Around the magnets of a small motor's rotor goes a ring that closes their magnetic circuit and keeps them from flying off. Heights are from the arm's upper face.

There are 14 magnets of 0.3 g, north and south in turn. Their backs lie on a 25.56 mm circle, from height 5.9 to 11.9, and they are glued. Above and between them the rotor's aluminium top has a skirt of 25.64 mm diameter, from 10.4 to 12.8 mm, under a rim 27.6 mm across. The ring must centre itself on that skirt.

Underneath, a fixed lead sleeve reaches a height of 4.3 mm. The rotor turns at 30,000 rpm. It works outdoors, and we need 8,000 rings a year.

The magnetic circuit asks for low-carbon steel; aluminium or austenitic stainless would not carry the flux. I take S235 and turn it from tube in one chucking, so that bore and faces run true and little metal is wasted. It is coated against rust.

The bore is 25.60 mm, 0.04 mm tight on the skirt, which centres the ring. It leaves 0.02 mm behind the magnets for glue. The outside is 27.6 mm, flush with the rim, so the wall is 1.0 mm.

At speed each magnet pushes out with 0.3 g × 118,000 m/s² = 35 N. All 14 put 79 N of hoop tension on a section of 7.1 mm², or 11 MPa. The ring's own spin adds 14 MPa. Both together are far below the yield of 235; the press fit adds its own stress at the skirt, which is to be tested.

It runs from 5.7 to 12.8 mm: 0.2 mm below the magnets, and 1.4 mm above the sleeve. A 0.2 mm chamfer leads it onto the skirt.

The model, in OpenSCAD:

```openscad
// Flux ring.

$fn = 96;

bell_d = 27.6;
ring_z = 5.7;
ring_h = 7.1;
ring_wall = 1;
ring_top = ring_z + ring_h;
ring_id = bell_d - 2 * ring_wall;
// chamfers inside and outside its upper edge
ring_lead = 0.2;
ring_seam = 0.15;

outer = bell_d / 2;
inner = ring_id / 2;

// A half section (radius, height) to revolve about z.
module section() {
    polygon([
        [inner, ring_z],
        [outer, ring_z],
        [outer, ring_top - ring_seam],
        [outer - ring_seam, ring_top],
        [inner + ring_lead, ring_top],
        [inner, ring_top - ring_lead]
    ]);
}

rotate_extrude() section();
```
